The fixed half of a vertical fine-adjustment slide. Datum: centre of the slide's front face; x right, y back, z up, in mm.

- Carrier behind, at y 32: M5 screws at (±24, ±20), 4 mm dowels at (0, ±26), 6 proud.
- Two guide rails, 100 long, from x ±31 outward to ±39.3, y 9 to 17. Their M4 threads are at x ±34.5, z −39.5, −14.5, 10.5 and 35.5.
- Moving plate: y 0 to 8.5 within x ±40 and to 9 outside that, with edges back to y 17 beyond x ±49. Its 6 mm stop pin at x 0, z 12 reaches y 16.5 and must stop after 13 each way.
- A micrometer presses 30 N down on a 6 × 24 pin at x 0, y 16, tip at z 64.
- Locking strip, inner face at x −57: M4 screws at y 24, z 22 and −40.
- Load: 50 N up, 29 in front of the datum.
- 20 a year.

Rails, stop and micrometer pin must keep their places to each other, so one block carries them all. It is milled from aluminium 6061-T6, 108 mm wide and high.

The back is 14.5 mm thick. The rail beds stand 0.5 mm proud of it at y 17, and shoulders at x ±31 set the rails parallel. The shoulders end at y 9.5, which leaves 1 mm to the moving plate. Eight counterbored holes let the rail screws in from behind.

A slot 7 mm wide and 32 mm long takes the 6 mm stop pin: 32 − 6 = 26 mm, or 13 mm each way. The micrometer's pin is pressed 14 mm into the top, so 10 mm stands out to z 64.

For the dowels there is a reamed hole and a slot pointing at it, so their spacing may vary. Two channels, 16 mm wide, run down the middle portion.

The part in CadQuery (millimetres):

```python
"""Slide base. The fixed half of the fine slide; y = 0 is the slide's front face."""

import math
import cadquery as cq

LEAD_IN = 0.3  # chamfer on reamed holes up to 6 mm
PIN_FIT = 0.02  # off the hole, for a bought pin that is pressed in
DOWEL_D = 4
DOWEL_PLAY, DOWEL_FLOAT = 0.04, 2  # across and along the slot that takes the second dowel of a pair
GANTRY_H = 108
CLAMP_SCREWS = [(x, z) for x in (-24, 24) for z in (-20, 20)]
CLAMP_DOWELS = [(0, -26), (0, 26)]
SLIDE_W, SLIDE_T = 108, 32
FINE_END = 13
WEB, SLIDE_GAP = 9, 0.5
GUIDE_OUT = 49
GUIDE_W = 18
GUIDE_H = 8
GUIDE_EDGE = 3.5
GUIDE_PITCH = 25
GUIDE_Z = -2
GUIDE_SCREWS = [GUIDE_Z + GUIDE_PITCH * k for k in (-1.5, -0.5, 0.5, 1.5)]
CHANNEL_X, CHANNEL_W = 16, 16
STOP_Z = 12
STOP_D = 6
STOP_SLOT_W, STOP_SLOT_L, STOP_SLOT_H = STOP_D + 1, 2 * FINE_END + STOP_D, 8
BRACKET_H = 40
MICROMETER_Y = 16
SPINDLE_OUT = 30
ANVIL_D, ANVIL_L = 6, 24
STRIP_SCREWS = [(24, 22), (24, -40)]
PITCH = {4: 0.7, 5: 0.8}
CLEARANCE = {4: 4.5}
COUNTERBORE = {4: (8, 4.4)}
POINT = math.tan(math.radians(20)) / 2  # height of a 140 degree drill point, in diameters
DOWEL_DEPTH = 7


def blind_hole(d, depth, pilot_d, pilot_depth, lead_in=0):
    """A cutter that hangs from the origin. The pilot is the smaller hole that goes on below a thread or a reamed length."""
    mouth = [(d / 2 + lead_in, 0), (d / 2, -lead_in)] if lead_in else [(d / 2, 0)]
    profile = [
        (0, 0),
        *mouth,
        (d / 2, -depth),
        (pilot_d / 2, -depth),
        (pilot_d / 2, -pilot_depth),
        (0, -pilot_depth - POINT * pilot_d),
    ]
    return cq.Workplane("XZ").polyline(profile).close().revolve(360, (0, 0, 0), (0, 1, 0)).val()


def tapped(m, depth):
    return blind_hole(m, depth, round(m - PITCH[m], 1), depth + 2 * PITCH[m])


def reamed(d, depth):
    return blind_hole(d, depth, round(d - 0.2, 1), depth + 1, LEAD_IN)


def at_mouths(cutter, plane, origin, mouths):
    """The cutter at each mouth; the plane faces out of the part."""
    return cq.Workplane(plane, origin=origin).pushPoints(mouths).eachpoint(lambda loc: cutter.moved(loc), True)


GUIDE_X = GUIDE_OUT - GUIDE_W / 2
SHOULDER_X = GUIDE_OUT - GUIDE_W
BED_Y = WEB + GUIDE_H
FRONT_Y = WEB + SLIDE_GAP
BACK = (0, SLIDE_T, 0)

base = (
    cq.Workplane("XY")
    .polyline([
        (0, FRONT_Y),
        (CHANNEL_X - CHANNEL_W / 2, FRONT_Y),
        (CHANNEL_X - CHANNEL_W / 2, BED_Y),
        (CHANNEL_X + CHANNEL_W / 2, BED_Y),
        (CHANNEL_X + CHANNEL_W / 2, FRONT_Y),
        (SHOULDER_X, FRONT_Y),  # shoulders of the inner rails
        (SHOULDER_X, BED_Y),
        (GUIDE_X, BED_Y),  # their beds
        (GUIDE_X, BED_Y + SLIDE_GAP),
        (SLIDE_W / 2, BED_Y + SLIDE_GAP),
        (SLIDE_W / 2, SLIDE_T),
        (0, SLIDE_T),
    ])
    .mirrorY()
    .extrude(GANTRY_H / 2, both=True)
)

# the stop pin meets its ends
stop_slot = (
    cq.Workplane("XZ", origin=(0, 0, STOP_Z))
    .slot2D(STOP_SLOT_L, STOP_SLOT_W, 90)
    .extrude(-(WEB + SLIDE_GAP + STOP_SLOT_H))
)
base = base.cut(stop_slot)

# guide screws
base = (
    base.copyWorkplane(cq.Workplane("ZX", origin=BACK))
    .pushPoints([(z, x * (SHOULDER_X + GUIDE_EDGE)) for x in (-1, 1) for z in GUIDE_SCREWS])
    .cboreHole(CLEARANCE[4], *COUNTERBORE[4], depth=SLIDE_T - WEB - GUIDE_H)
)

# clamp screws
base = base.cut(at_mouths(tapped(5, 10), "ZX", BACK, [(z, x) for x, z in CLAMP_SCREWS]))

# A reamed hole locates the clamp on one dowel. A slot that points at that hole clocks it on the other.
(hole_x, hole_z), (slot_x, slot_z) = CLAMP_DOWELS
base = base.cut(at_mouths(reamed(DOWEL_D, DOWEL_DEPTH), "ZX", BACK, [(hole_z, hole_x)]))
slot_w = DOWEL_D + DOWEL_PLAY
slot_l = slot_w + DOWEL_FLOAT
slot_plane = cq.Workplane("XZ", origin=(slot_x, SLIDE_T, slot_z))
base = base.cut(slot_plane.slot2D(slot_l, slot_w, 90).extrude(DOWEL_DEPTH))
base = base.cut(slot_plane.slot2D(slot_l + 2 * LEAD_IN, slot_w + 2 * LEAD_IN, 90).extrude(LEAD_IN, taper=45))

# anvil
anvil = reamed(ANVIL_D - PIN_FIT, ANVIL_L - (BRACKET_H - SPINDLE_OUT))
base = base.cut(at_mouths(anvil, "XY", (0, 0, GANTRY_H / 2), [(0, MICROMETER_Y)]))

# strip screws
base = base.cut(at_mouths(tapped(4, 8.5), "ZY", (-SLIDE_W / 2, 0, 0), [(z, y) for y, z in STRIP_SCREWS]))

result = base
```
